At the top of a survey rover's mast sits a small look-out camera. Please design the piece between the two.

The mast is an aluminium tube, 32 mm outside and 28 mm inside, cut square at the top. It must not be drilled, and the nearest clamp on it ends 25 mm below the top. The camera weighs about 0.2 kg. It has a round seat 24 mm across and an M8 stud, 14 mm long, in the middle of it. It is screwed on by hand and locked with a thread compound.

Shocks reach 3 g, and the camera's centre lies 25 mm above its seat and 16 mm to one side of the stud. The mast is lowered into sea water to 100 m and folded for each journey. One a rover, 20 a year.

The load is tiny: 0.2 × 29.4 = 6 N at √(25² + 16²) = 30 mm. What matters is a square seat, a good thread and a hold on the tube without drilling it.

I turn a stepped plug from 6061-T6 bar. Its spigot, 27.7 mm across and 20 mm long, goes into the bore with 0.3 mm of play for adhesive. Less its 1 mm chamfer, the bond covers π × 27.7 × 19 = 1,650 mm², far more than the camera needs.

A flange 34 mm across and 6 mm thick rests on the tube's end. It stands 1 mm proud of the tube all round, so the cut edge is covered, and its face is wider than the camera's 24 mm seat.

The M8 thread runs right through the 26 mm, so the 14 mm stud cannot bottom before the camera seats. Both ends are chamfered by 1 mm: the spigot's for entry, the flange's for the hand.

The part in FreeCAD (millimetres):

```python
"""Mast cap."""

import FreeCAD as App
import Part
from FreeCAD import Vector

MAST_D = 32
MAST_WALL = 2


def make_mast_cap():
    spigot = MAST_D - 2 * MAST_WALL - 0.3
    cap = Part.makeCylinder(spigot / 2, 20, Vector(0, 0, -20))
    cap = cap.fuse(Part.makeCylinder((MAST_D + 2) / 2, 6)).removeSplitter()
    rims = [e for e in cap.Edges if abs(e.CenterOfMass.z + 20) < 0.01 or abs(e.CenterOfMass.z - 6) < 0.01]
    cap = cap.makeChamfer(1, rims)
    return cap.cut(Part.makeCylinder(8 / 2, 26, Vector(0, 0, 6), Vector(0, 0, -1)))


result = make_mast_cap()
Part.show(result)
```
